Operating housing on top of a lawn robot's sealed chassis. A lid covers its front, a stop button its rear.

- Datum: underside, z 0; x across, y rearward from the axle.
- Chassis: gasket; 2.9 screws ±26/−127, ±76/−108, /−35, /42, ±26/62.
- Lid: 3 mm pin at y −111, z 33; ears at ±28. It rests at ±64/−14, z 45, and leans back at 80°.
- Button: 3 mm pins at ±64, y 9, z 50; rim stands on z 25; spring 10 mm at 0/33; switch 19.8 × 6.4 at 27/28, foot z 25.
- Keypad 88 × 82 at 0/−47, z 45, ribbon at y −10.
- Display window 65 × 16 at 0/−68; its board 10.5 below the keypad, screws ±37.5/−83.5, /−52.5.
- Circuit board at z 35, screws ±40.5/−42.5, /−17.5.
- Rain pins 3 mm at ±3/−116; buzzer port 5 mm at −52/−30, under a self-adhesive 10 mm vent membrane.
- Above z 30 the moving shell leaves ±72.
- Sun, IP45; 30,000 a year.

Sun and water jets set the material and the form: ASA, which keeps its colour outdoors, moulded as one hood with 2.5 mm walls, open at the bottom.

The hood has a low deck at z 25 for button, switch and rain pins, and a raised one at z 45 for the keypad. The keypad is stuck down over both the display window and the ribbon slot, so it seals them. The membrane seals the buzzer port; the switch and the rain pins are glued in, and the glue must close their openings all round. Display and circuit board hang from blind bosses, which leave 1.4 mm of skin over each screw.

A flange 10.5 mm wide and 3 thick carries the ten screws on all four sides, so the gasket is pressed all round.

Lugs 3.8 mm thick hold the hinge pins in 2.96 mm holes, a press fit. Short ribs support the lid shut and open. A spigot centres the button's spring, a 6 mm high frame holds the switch, and a shallow dish keeps raindrops at the pins.

The part in CadQuery (millimetres):

```python
"""Console. Heights count from the ground, so its underside lies at z = 201."""

import math
import cadquery as cq

WALL = 3  # the flange's thickness
TRIM = 2.5  # the hood's walls
SKIN = 2.2  # the button's wall
DRAFT = 1.5
RIB, RIB_DRAFT = 1.6, 0.6
SIDES = (-1, 1)
TINY = (2.2, 1.8, 2.5, 5)
SMALL = (2.9, 2.3, 3.4, 6.5)
REAR_LID = (68, 55, 108, 24, 260, 1.9, 3.3, 8.3, 0, 560, 13)
REAR_LID_AT, REAR_LID_TILT = (0, 0.5, 260), 3.2
BUTTON = (69, 67, 49.5, 9, 230, 1.7, 0.7, 7.5, 0, 760, 36)
BUTTON_AT = (0, 3, 261)
LID_BLEND = 2.5
PIN = 3
HINGE_HIGH = 8
EAR = 4.5
EAR_X = 28
HUMP_TOP = 200
GASKET = 1
DISPLAY_BOARD_AT = (0, -30, 236)
DISPLAY_BOARD_SCREWS = [(40.5, -12.5), (40.5, 12.5)]
DECK, PANEL_DECK = 226, 246
CONSOLE, CONSOLE_FLANGE = (71, -122, 57), 10.5  # half width, front, rear
CONSOLE_SCREWS = [(26, -127), (76, -108), (76, -35), (76, 42), (26, 62)]  # on all four sides, so that the gasket is squeezed all round
CONSOLE_STEP, CONSOLE_RAIL, CONSOLE_BLEND = (68.5, -97, -20, 239), (68.5, -106, -68, 251), 1.2  # the ledge beside the rear lid: half width, from and to in y, top; its rail: x, from and to, top
REAR_HINGE = (-111, DECK + HINGE_HIGH)
REAR_OPEN = 80
BUTTON_HINGE = (9, 251)
BUTTON_LUG_X = 64
BUTTON_LUG = 3.2
STOP_SPRING = (10, 0.9)
STOP_SPRING_AT = (0, 33)
SWITCH_AT = (27, 28)
SWITCH = (19.8, 6.4, 10.2)
LCD_AT = (0, -68, PANEL_DECK - TRIM - 8)
LCD_SCREWS = [(37.5, -15.5), (37.5, 15.5)]
LCD_WINDOW = (65, 16)
KEYPAD_SLOT_Y = -10
RAIN_PINS, SOUND_PORT = [(3, -116)], (-52, -30, 5)  # a drop bridges the pins; x, y and diameter of the buzzer's opening


def both(places):
    """Each place on the right and on the left."""
    return [(side * p[0], *p[1:]) for p in places for side in SIDES]


def lean(height, angle=DRAFT):
    return abs(height) * math.tan(math.radians(angle))


def panel(x0, x1, y0, y1, radius):
    """A rectangle with rounded corners."""
    middle = ((x0 + x1) / 2, (y0 + y1) / 2)
    return cq.Sketch().push([middle]).rect(x1 - x0, y1 - y0).reset().vertices().fillet(radius)


def block(x0, x1, y0, y1, z0, z1):
    return cq.Workplane().box(x1 - x0, y1 - y0, z1 - z0, centered=False).translate((x0, y0, z0))


def drafted(sketch, root, tip, angle=DRAFT):
    """The sketch, lying at height root, drawn out to height tip; it narrows on the way."""
    prism = cq.Workplane().placeSketch(sketch).extrude(abs(tip - root), taper=angle)
    return (prism if tip > root else prism.mirror("XY")).translate((0, 0, root))


def studs(places, root, tip, d):
    """Round bosses from height root to height tip, d across at the tip."""
    stud = cq.Solid.makeCone(d / 2 + lean(tip - root, RIB_DRAFT), d / 2, abs(tip - root), cq.Vector(0, 0, root), cq.Vector(0, 0, tip - root))
    return cq.Workplane().pushPoints(places).eachpoint(lambda place: stud.moved(place), useLocalCoordinates=True)


def holes(places, mouth, floor, d):
    return cq.Workplane(origin=(0, 0, mouth)).pushPoints(places).circle(d / 2).extrude(floor - mouth)


def ribs(a, b, root, tip, width=RIB):
    """A rib from a to b, along x or y, and its twin on the left; width thick at the tip."""
    thick = width + 2 * lean(tip - root, RIB_DRAFT)
    middle = ((a[0] + b[0]) / 2, (a[1] + b[1]) / 2)
    return drafted(cq.Sketch().push(both([middle])).rect((b[0] - a[0]) or thick, (b[1] - a[1]) or thick), root, tip, RIB_DRAFT)


def lid_outline(sizes, side=0, end=0, root=0):
    """Its root lies on y = 0 and its tip toward -y; each edge is set in by so much."""
    wide, narrow, length, corner, bow = sizes[:5]
    half = lambda y: wide + (wide - narrow) * y / length - side
    tip = end - length + bow - math.sqrt(bow * bow - half(end - length) ** 2)
    corners = [(half(tip), tip), (half(-root), -root), (-half(-root), -root), (-half(tip), tip)]
    return (
        cq.Sketch()
        .segment(corners[0], corners[1])
        .segment(corners[1], corners[2])
        .segment(corners[2], corners[3])
        .arc(corners[3], (0, end - length), corners[0])
        .assemble()
        .reset()
        .vertices("<Y")
        .fillet(max(corner - side / 2, 4))
    )


def lid_body(sizes, inset=0):
    """A cap with an upright rim below z = 0, a bevel above it and a barrelled top."""
    side, end, high, rise, radius, rim = sizes[5:]
    peak, foot, knee = high + lean(sizes[2], rise) + 1, rim + inset, -0.6 * inset
    rows = [(-foot, inset - lean(foot), inset - lean(foot), inset - lean(foot)), (knee, inset, inset, inset), (knee + peak, inset + side * peak, inset + end * peak, inset + lean(peak))]
    barrel = (
        cq.Workplane("XZ", origin=(0, 20, -radius))
        .circle(radius)
        .extrude(220)
        .rotate((0, 0, 0), (1, 0, 0), -rise)
        .translate((0, 0, high - inset))
    )
    body = (
        cq.Workplane()
        .placeSketch(*[lid_outline(sizes, *edges).moved(cq.Location(cq.Vector(0, 0, z))) for z, *edges in rows])
        .loft(ruled=True)
        .intersect(barrel)
    )
    if not inset:
        body = (
            body.edges()
            .filter(lambda e: abs(e.tangentAt(0.5).z) < 0.15 and e.positionAt(0.5).z > -1 and e.positionAt(0.5).y < -2)
            .fillet(LID_BLEND)
        )
    return body


def rear_lid_place(part):
    return part.rotate((0, 0, 0), (1, 0, 0), REAR_LID_TILT).translate(REAR_LID_AT)


def button_place(part):
    return part.rotate((0, 0, 0), (0, 0, 1), 180).translate(BUTTON_AT)


def board_screws(at, screws):
    return [(at[0] + x, at[1] + y) for x, y in both(screws)]


def console_outline(grow=0):
    half, front, rear = CONSOLE
    return panel(-half - grow, half + grow, front - grow, rear + grow, 9 + grow)


def console_body(inset=0):
    """The hood as a solid; with an inset, its hollow."""
    (half, front, rear, high), deck = CONSOLE_STEP, DECK - inset
    lid_seat = lid_outline(REAR_LID, 3.2 + inset, 13 + inset, 3.2 + inset).moved(cq.Location(cq.Vector(0, REAR_LID_AT[1], 0)))
    tiers = [
        drafted(console_outline(-inset), HUMP_TOP + GASKET - inset, deck),
        drafted(panel(inset - half, half - inset, front + inset, rear - inset, 5 - inset), deck - 1, high - inset),
        drafted(lid_seat, deck - 1, PANEL_DECK - inset),
    ]
    if inset:
        tiers = [tier.faces(">Z").edges().fillet(CONSOLE_BLEND) for tier in tiers]
    return tiers[0].union(tiers[1]).union(tiers[2])


def window_outline(y):
    return panel(-LCD_WINDOW[0] / 2, LCD_WINDOW[0] / 2, y - LCD_WINDOW[1] / 2, y + LCD_WINDOW[1] / 2, 1.5)


foot, under = HUMP_TOP + GASKET, PANEL_DECK - TRIM

# the hood on its flange
half, front, rear = CONSOLE
console = (
    console_body()
    .union(drafted(console_outline(CONSOLE_FLANGE), foot, foot + WALL))
    .edges(cq.selectors.BoxSelector((-half - 1, front - 1, foot + WALL - 0.1), (half + 1, rear + 1, foot + WALL + 0.1)))
    .fillet(CONSOLE_BLEND)
)

# rests and rails for the rear lid
rests = ribs((61, -14), (67, -14), DECK - 1, PANEL_DECK + 3)
console = console.union(rests.cut(rear_lid_place(block(-80, 80, -110, 0, -REAR_LID[-1], 10))))
at, front, rear, high = CONSOLE_RAIL
console = console.union(ribs((at, front), (at, rear), DECK - 1, high, 2))
opened = rear_lid_place(lid_body(REAR_LID)).rotate((0, *REAR_HINGE), (1, *REAR_HINGE), REAR_OPEN)  # it leans on two ribs
console = console.union(ribs((14, -129), (14, -119), foot + 1, DECK + 17, 2).cut(opened))

console = console.cut(console_body(TRIM))

# hinges
for at, (hinge_y, hinge_z), r in ((EAR_X + 4, REAR_HINGE, EAR), (BUTTON_LUG_X, BUTTON_HINGE, BUTTON_LUG)):
    console = console.union(ribs((at, hinge_y - r), (at, hinge_y + r), DECK - 1, hinge_z + r, 3.8))
rests = ribs((45, BUTTON_AT[1]), (45, BUTTON_AT[1] + 12), DECK - 1, DECK + 9, 2)  # the button's front wall springs back against them
console = console.union(rests.intersect(button_place(lid_body(BUTTON, SKIN))))
for start, length, hinge in ((26, 12, REAR_HINGE), (BUTTON_LUG_X - 4, 8, BUTTON_HINGE)):
    pin = cq.Workplane("YZ", origin=(start, *hinge)).circle((PIN - 0.04) / 2).extrude(length)
    console = console.cut(pin).cut(pin.mirror("YZ"))

# seats of the switch and the stop spring
x, y = SWITCH_AT
console = (
    console.union(drafted(panel(x - 11.7, x + 11.7, y - 5, y + 5, 1), DECK - 1, DECK + 6, RIB_DRAFT))
    .union(studs([STOP_SPRING_AT], DECK - 1, DECK + 5, STOP_SPRING[0] - 2.2))
    .cut(block(x - SWITCH[0] / 2 - 0.1, x + SWITCH[0] / 2 + 0.1, y - SWITCH[1] / 2 - 0.1, y + SWITCH[1] / 2 + 0.1, DECK, DECK + 6))
    .cut(block(x - 9, x + 9, y - 2, y + 2, DECK - TRIM, DECK))
    .cut(holes([STOP_SPRING_AT], DECK + 5, DECK, STOP_SPRING[0] - 5.5))
)

# screw bosses of the display and its board
for at, screws, size in ((LCD_AT, LCD_SCREWS, TINY), (DISPLAY_BOARD_AT, DISPLAY_BOARD_SCREWS, SMALL)):
    console = console.union(studs(board_screws(at, screws), under + 1, at[2], size[3]))
    console = console.cut(holes(board_screws(at, screws), at[2], PANEL_DECK - 1.4, size[1]))

# rain sensor
console = console.union(studs(both(RAIN_PINS), DECK - 1, DECK - 6, PIN + 4))
x, y = RAIN_PINS[0]  # a dish keeps the drops at the pins
dish = drafted(panel(-x - 5.5, x + 5.5, y - 4.5, y + 4.5, 3), DECK - 1, DECK + 1.5)
console = console.union(dish.cut(drafted(panel(-x - 4, x + 4, y - 3, y + 3, 1.5), DECK + 2, DECK)))

# openings
console = (
    console.cut(holes([SOUND_PORT[:2]], PANEL_DECK, under, SOUND_PORT[2]))
    .cut(holes(both(RAIN_PINS), DECK, DECK - 6, PIN + 0.1))
    .cut(holes(both(CONSOLE_SCREWS), foot, foot + WALL, SMALL[2]))
    .cut(drafted(window_outline(LCD_AT[1]), PANEL_DECK, under))
    .cut(drafted(panel(-8, 8, KEYPAD_SLOT_Y - 1.2, KEYPAD_SLOT_Y + 1.2, 1), PANEL_DECK, under))
)

result = console
```
